The rear end of a robot's wrist needs a lid that also carries the hand-guiding keys. Zero is the plane of the wrist's four screw lugs.

- Lugs: M3, radius 41 mm, from 45°; screws with a captive O-ring under the head, at 0.6 N m.
- The wrist ends in a 90 mm spigot, level with the lugs. Its shoulder lies 2.5 mm lower and takes an O-ring of 1.5 mm cord, closed to 1.2.
- Under the lid: a 70 mm round board with plugs up to height 15.3.
- Keys: a silicone mat 41 mm across, with six 9 mm keys on a 27 mm circle from 30° and a 9 mm light in the middle. Behind it, 4.5 mm from the lid's inner face, lies a 55 mm board with three holes for 2.2 mm tapping screws on a 48 mm circle, from 0°.
- Key tops stay below height 36.7, where a clear film lies.
- Thumb pressure, coolant mist, 0 to 45 °C, IP54.
- 400 a year.

A domed lid with seven holes, posts and screw pockets comes out of one mould complete, and 400 a year carry a small tool. PC-ABS is tough enough for knocks and thumbs at 2 mm of wall.

The top lies at height 35.5, so keys can stand 1 mm proud and still clear the film. The holes are 9.5 mm at the inside and widen outward, which leaves 0.25 mm round each key.

Three posts, 4.5 mm high, set the board's distance. Their 1.7 mm pilot holes stop 1.1 mm short of the outside, so no screw opens a leak.

The four screws sit in pockets 7 mm wide that open to the side and widen by 1° toward the top, so the tool needs no slides. Each floor is 2 mm thick with a 4.5 mm hole for a metal limiter; the screw's force then bypasses the plastic, which would creep. The rim has a 90.3 mm bore that slips over the spigot and stops 1.2 mm above the shoulder, as the O-ring needs.

The part in OpenSCAD (millimetres):

```openscad
// Cockpit cap. z counts from the gap at the other end of the wrist's joint; the brief's zero, the plane of the lugs, lies at z = 132.5.

$fn = 96;
eps = 0.01;

SEAL_GAP = 1.2;
CAP_WALL = 2;
CAP_SPIGOT = 2.5;
POCKET_R = 3.5;
LIMITER_D = 4.5;

length = 168;
dome = [[27, 0], [37, 9], [44, 21], [47.5, 35], [48.5, 46], [49, 60]];  // radius, depth below the top
cap_depth = 38;
lug_r = 41;

BUTTONS = 6;
BUTTON_RING = 13.5;
BUTTON_R = 4.5;
POST_RING = 24;
POST = 4.5;

seam_z = length - cap_depth;
rim = seam_z + SEAL_GAP;
floor_z = seam_z + CAP_SPIGOT;
seat = floor_z + CAP_WALL;
top = length - CAP_WALL;
revolve_fn = 180;

function polar(r, angle) = [r * cos(angle), r * sin(angle)];
function circle_of(r, count, first = 0) = [for (k = [0 : count - 1]) polar(r, first + 360 * k / count)];

// A smooth curve through the dome's rows that never overshoots them.
function rate(k) = (dome[k + 1][0] - dome[k][0]) / (dome[k + 1][1] - dome[k][1]);
function slope(k) =
    k == 0 ? rate(0) :
    k == len(dome) - 1 ? rate(k - 1) :
    2 * rate(k - 1) * rate(k) / (rate(k - 1) + rate(k));
function dome_r(z) =
    let (
        d = length - z,
        k = max([for (i = [0 : len(dome) - 2]) if (dome[i][1] <= d) i]),
        h = dome[k + 1][1] - dome[k][1],
        t = (d - dome[k][1]) / h
    )
    (1 + 2 * t) * pow(1 - t, 2) * dome[k][0] + t * pow(1 - t, 2) * h * slope(k)
    + t * t * (3 - 2 * t) * dome[k + 1][0] + t * t * (t - 1) * h * slope(k + 1);

// Points of the arc from a through b to c.
function arc(a, b, c, steps = 16) =
    let (
        d = 2 * (a[0] * (b[1] - c[1]) + b[0] * (c[1] - a[1]) + c[0] * (a[1] - b[1])),
        x = ((a * a) * (b[1] - c[1]) + (b * b) * (c[1] - a[1]) + (c * c) * (a[1] - b[1])) / d,
        y = ((a * a) * (c[0] - b[0]) + (b * b) * (a[0] - c[0]) + (c * c) * (b[0] - a[0])) / d,
        r = norm(a - [x, y]),
        from = atan2(a[1] - y, a[0] - x),
        to = atan2(c[1] - y, c[0] - x)
    )
    [for (i = [0 : steps]) [x, y] + polar(r, from + (to - from) * i / steps)];

cap_spigot_r = round(2 * (dome_r(floor_z + 1) - CAP_WALL - 0.4)) / 2;
bore = cap_spigot_r + 0.15;

module cap_body() {
    ring = [dome[1][0], length - dome[1][1]];
    middle = (rim + ring[1]) / 2;
    rotate_extrude($fn = revolve_fn)
        polygon(concat(
            arc([dome_r(rim), rim], [dome_r(middle), middle], ring),
            [[dome[0][0], length], [0, length], [0, rim]]
        ));
}

module room_profile() {
    ring = [dome[1][0] - 0.75 * CAP_WALL, length - dome[1][1] - 0.65 * CAP_WALL];
    middle = (floor_z + ring[1]) / 2;
    side = 3 * CAP_WALL;
    // Only the upper corners are rounded.
    intersection() {
        offset(r = CAP_WALL) offset(delta = -CAP_WALL)
            polygon(concat(
                arc([bore, floor_z + 1], [dome_r(middle) - 1.15 * CAP_WALL, middle], ring),
                [[dome[0][0] - 0.4 * CAP_WALL, top], [-side, top], [-side, rim - 1], [bore + 0.1, rim - 1]]
            ));
        translate([0, rim - 1]) square([2 * bore, cap_depth]);
    }
    polygon([[0, rim - 1], [bore + 0.1, rim - 1], [bore, floor_z + 1], [0, floor_z + 1]]);
}

// Four radial slots that widen by one degree toward the top.
module lug_slots(r, z) {
    for (angle = [45 : 90 : 315])
        rotate([0, 0, angle])
            hull()
                for (x = [lug_r, lug_r + 16])
                    translate([x, 0, z])
                        cylinder(r1 = r, r2 = r + cap_depth * tan(1), h = cap_depth);
}

// The cap's hollow, between its screw bosses.
module cap_room() {
    difference() {
        rotate_extrude($fn = revolve_fn) room_profile();
        lug_slots(POCKET_R + 1.5, floor_z);
        for (p = circle_of(POST_RING, 3))
            translate([p[0], p[1], top - POST])
                cylinder(r1 = 2.3, r2 = 2.5, h = POST + 1);
    }
    for (p = circle_of(POST_RING, 3))
        translate([p[0], p[1], top - POST - eps])
            cylinder(r = 0.85, h = POST + 0.9 + eps);
}

// Screw pockets and holes, and the buttons' holes.
module cap_openings() {
    lug_slots(POCKET_R, seat);
    for (p = circle_of(lug_r, 4, 45))
        translate([p[0], p[1], floor_z - eps])
            cylinder(d = LIMITER_D, h = CAP_WALL + 2 * eps);
    // Six buttons round the status light.
    for (p = concat(circle_of(BUTTON_RING, BUTTONS, 30), [[0, 0]]))
        translate([p[0], p[1], top - eps])
            cylinder(r1 = BUTTON_R + 0.25, r2 = BUTTON_R + 0.35, h = CAP_WALL + 1 + eps);
}

difference() {
    cap_body();
    cap_room();
    cap_openings();
}
```
